- Ends the travel of a robot's carriage under a boom; one at each end, 80 a year.
- Datum: the boom's underside, 10 mm plate that can be tapped.
- The carriage's edge is 30 mm thick, with its middle 81 mm below the datum. It meets a urethane buffer, 50 mm across and 50 mm long, with an M10 stud of 14 mm.
- At one end only 171 mm is free crosswise, between two rail and rack beds.
- The carriage and its arm weigh about 500 kg and arrive at 0.47 m/s at most. Its drive, a 1 kW motor that then turns at 3000 rpm, may go on pushing with 5.5 kN.
- The buffer may be pressed in by about 30 mm.
- The position must stay true, as the travel is zeroed against this stop with a gauge block.

A rolled unequal angle already has the shape: a foot to screw down and a wall to hit. The 120 × 80 size is standard only up to 12 mm thick, so I saw 130 mm off a 150 × 90 × 15 section in S355, which fits the 171 mm gap. Its legs are cut to 120 and 80 mm, and their outer faces milled until 14 mm is left. A welded bracket would cost more and could warp.

The M10 thread for the buffer sits 81 mm up the wall, in line with the carriage's middle, and the 14 mm wall takes the whole stud. Three M10 screws hold the foot, 58 mm from the heel. They go in before the buffer, which then covers the middle one.

The moving mass brings 55 J, and the motor's rotor, at some 2 kg cm², about 10 J more. With the drive still pushing, the peak is about 2 × (5.5 + 65/30) = 15.3 kN. The screws share 15.3 × 81/58 = 21 kN, which is easy. The wall's root sees 15,300 × 67/(130 × 14²/6) = 241 MPa, and S235 yields at 235. So in S235 a crash could bend the wall and shift the zero. That is why the angle is of S355, which leaves a margin of 355/241 = 1.5. A crash test still has to prove it.

The model, in FreeCAD:

```python
"""End stop, drawn upside down: its foot lies on z = 0, the boom's underside, and z points down from the boom. Of S355: in S235 a crash could bend the wall."""

import FreeCAD as App
import Part
from FreeCAD import Vector

CLEARANCE = {10: 11}
GUIDE_H = 48
BED_H = 20
TABLE, BLOCK_SEAT = 30, 2
TABLE_GAP = GUIDE_H - BLOCK_SEAT
TRAVEL_BUFFER_THREAD = 10
STOP_LEG, STOP_FOOT, STOP_WALL, STOP_W = 120, 80, 14, 130
STOP_SPOTS = [(58, -45), (58, 0), (58, 45)]
STRIKE = (0, BED_H + TABLE_GAP + TABLE / 2)


def drilled(body):
    """Holes, threads at the major diameter."""
    # stop screws
    holes = [Part.makeCylinder(CLEARANCE[10] / 2, STOP_WALL, Vector(x, y, 0)) for x, y in STOP_SPOTS]
    # buffer
    holes.append(Part.makeCylinder(TRAVEL_BUFFER_THREAD / 2, STOP_WALL, Vector(0, *STRIKE), Vector(1, 0, 0)))
    return body.cut(holes)


foot = Part.makeBox(STOP_FOOT, STOP_W, STOP_WALL, Vector(0, -STOP_W / 2, 0))
wall = Part.makeBox(STOP_WALL, STOP_W, STOP_LEG, Vector(0, -STOP_W / 2, 0))
part = drilled(foot.fuse(wall).removeSplitter())

result = part
Part.show(result)
```
